Each column of a microplate rack needs a floor for its upper stack. At the rack's ends this floor also takes the handle's pull. From the front edge (x), the middle (y) and the upper face (z), in mm:
- Side walls, 0.5 to 0.8 thick, stand 92.45 to 92.5 apart. It slides in between them and is spot welded. Partitions have a 3 mm pin hole at x = 45, z = −7.5; end walls have none.
- An end wall leaves it 12.1 below the upper face.
- The rear wall, 0.6 thick, is at x = 139.4, with slots 9 × 1.2 at y = ±29, z = −0.5. A window in it begins at z = −14.
- A 4 mm rod hangs through at x = 4.5, y = 0.
- The stack below reaches z = −8.4; 1 mm behind it and at each side may be taken.
- Loads: 10 N of plates; at an end, up to 200 N sideways from the end wall, mostly at x = 21 and 119, z = −7.5.
- −80 to 121 °C, wet. Yearly need: 5,000.

Plates alone would allow thinner sheet: 10 N sags a 1 mm deck by about 0.05 mm. The sideways pull decides, so I use 1 mm 304 stainless, laser cut and folded on the press brake.

Side flanges 12 mm deep take the welds and just clear the end wall's limit. A third flange at the back, 44 mm wide, leads the pull into the rear wall. It fits between the two tabs and ends 2 mm above the window. The deck is 92.2 mm wide, so it slides in with at least 0.25 mm to spare, and its 8 mm tabs find the rear slots. A pin hole in a side flange lines it up with a partition.

The rod hole is 5 mm, which gives the 4 mm rod room for scatter in bending and welding.

The weak spot is the flange at the rim of the handle welds. I estimate local yielding there above some 130 N, still to be tested.

The part in build123d (millimetres):

```python
"""Shelf. Its upper face is z = 0."""

from build123d import *

DEPTH = 140
PITCH = 93
T, T_DIVIDER = 0.6, 0.5  # shell and dividers; a square bend's inside radius is one thickness
T_SHELF = 1
FLANGE = 12  # weld flanges of dividers, end walls and shelves
CORNER = 1
INSIDE = DEPTH - T
FIT = 0.3  # lets walls and shelves slide in; the electrodes close it at the welds
SPOT_IN = 7.5
TAB = 8
SHELF_TABS = (-29, 29)
PIN_D, PIN_X = 3, 45
SHELF_WIDTH = PITCH - T_DIVIDER - FIT
SHELF_DEPTH = INSIDE - 3 * T_SHELF  # to the root of the rear flange and the tabs
SHELF_BACK = 44  # width of the rear flange
ROD_HOLE = 5
ROD_X = 4.5


def folded(t, *corners):
    """Section of sheet t thick, bent at the corners of its middle line."""
    with BuildSketch() as section:
        with BuildLine():
            FilletPolyline(*corners, radius=1.5 * t)
        trace(line_width=t)
    return section.sketch


with BuildPart() as shelf:
    side, rear, z = (SHELF_WIDTH - T_SHELF) / 2, INSIDE - T_SHELF / 2, -T_SHELF / 2
    with BuildSketch(Plane.YZ):
        add(folded(T_SHELF, (-side, -FLANGE), (-side, z), (side, z), (side, -FLANGE)))
    extrude(amount=SHELF_DEPTH)
    with BuildSketch(Plane.XZ):  # rear flange, which leads the bail's pull into the rear wall
        add(folded(T_SHELF, (SHELF_DEPTH, z), (rear, z), (rear, -FLANGE)))
    extrude(amount=SHELF_BACK / 2, both=True)
    fillet([e for e in shelf.edges().group_by(Axis.Z)[0] if e.length < 2 * T_SHELF], CORNER)
    with BuildSketch(), Locations([((SHELF_DEPTH + DEPTH) / 2, y) for y in SHELF_TABS]):
        Rectangle(DEPTH - SHELF_DEPTH, TAB)
    extrude(amount=-T_SHELF)
    with Locations((ROD_X, 0)):
        Hole(ROD_HOLE / 2, T_SHELF)
    with Locations(Plane.XZ), Locations((PIN_X, -SPOT_IN)):
        Hole(PIN_D / 2, SHELF_WIDTH)

result = shelf.part
```
